At the front corner of a robot vacuum a flat, turning brush sweeps dirt from the wall into the robot's path. Design the hub that holds its bristles. Heights are from the floor, radii from the brush's axis.

- It hangs on a 5 mm square post that runs from 14.5 mm down to 7.9 mm.
- The user pulls it off and pushes it on by hand; it must not fall off.
- The bristles are bought as nylon bundles 2.8 mm thick. Their tips sweep a radius of 84 mm and must press on the floor.
- Beyond a radius of 15.5 mm the robot's underside is only 10 mm up.
- It turns at 180 rpm with 0.03 N m, and strikes chair legs and cables all day.
- 100,000 a year, plus spares.

Chair legs settle the material. A soft TPE hub bends out of the way where a stiff one would break or load the gears.

The same softness holds it up. The socket is 4.6 mm square on a 5 mm post, so it stretches by 0.4 mm and grips over 6.6 mm, and a firm pull takes it off.

Three arms, 120° apart, reach to a radius of 30 mm. They droop by 8°, which points the straight bundles below the floor, so that their outer part lies bent on it. The arms are 4.8 mm thick, and at 15.5 mm radius they pass 0.7 mm under the robot's belly.

The TPE is injected round the bundles, which are held over 14 mm with 1 mm of cover. The tool's parting face droops with them. The hub's disc is 24 mm across, with a ring-shaped recess on top to even out its thickness.

CAD program (CadQuery, mm):

```python
"""Brush hub."""

import math
import cadquery as cq

DRAFT = 1
RUBBER_GRIP = 0.4
BRUSH_Z = 7.4
BRUSH_ARM = 30
BRUSH_SQUARE = 5
BRUSH_HUB_R = 12
BRUSH_HALF = 2.8
BRUSH_DROOP = 8
TUFT_D, TUFT_ROOT = 2.8, 16


def lean(height, taper):
    """What a drafted wall gives way over this height."""
    return height * math.tan(math.radians(taper))


def lathed(*profile):
    """A profile of (r, z) corners swept about z."""
    return cq.Workplane("XZ").polyline(profile).close().revolve(360, (0, 0, 0), (0, 1, 0))


def droop(r):
    """The height of a side brush arm's axis at this radius, off the floor."""
    return BRUSH_Z - lean(r - BRUSH_HUB_R, BRUSH_DROOP)


def bundle(x0, x1, d):
    """A round bar along the drooping axis of an arm, with upright ends."""
    return (
        cq.Workplane("YZ", origin=(x0, 0, droop(x0)))
        .circle(d / 2)
        .workplane(offset=x1 - x0)
        .center(0, droop(x1) - droop(x0))
        .circle(d / 2)
        .loft(ruled=True)
    )


top = BRUSH_Z + BRUSH_HALF
hub = lathed(
    (0, BRUSH_Z - BRUSH_HALF),
    (BRUSH_HUB_R - 0.2, BRUSH_Z - BRUSH_HALF),
    (BRUSH_HUB_R, BRUSH_Z),
    (BRUSH_HUB_R - 0.2, top),
    (5.8, top),
    (5.6, 14.5),
    (0, 14.5),
)
hub = (
    hub.edges("%CIRCLE")
    .filter(lambda e: e.radius() > BRUSH_HUB_R - 1 and e.Center().z > BRUSH_Z + 1)
    .fillet(1)
)
hub = hub.faces("<Z").edges().fillet(1.5)

arm = bundle(BRUSH_HUB_R - 1.6, BRUSH_ARM, 4.8).cut(bundle(TUFT_ROOT, BRUSH_ARM + 1, TUFT_D))
for k in range(3):
    hub = hub.union(arm.rotate((0, 0, 0), (0, 0, 1), 120 * k))

floor = BRUSH_Z - 0.4
give = lean(top - floor, DRAFT)
hub = hub.cut(lathed((6, top), (9.3, top), (9.3 - give, floor), (6 + give, floor)))

square = BRUSH_SQUARE - RUBBER_GRIP
hub = hub.cut(
    cq.Workplane("XY", origin=(0, 0, BRUSH_Z))
    .rect(square, square)
    .extrude(14.5 - BRUSH_Z)
    .edges("|Z")
    .fillet(0.5)
)

result = hub
```
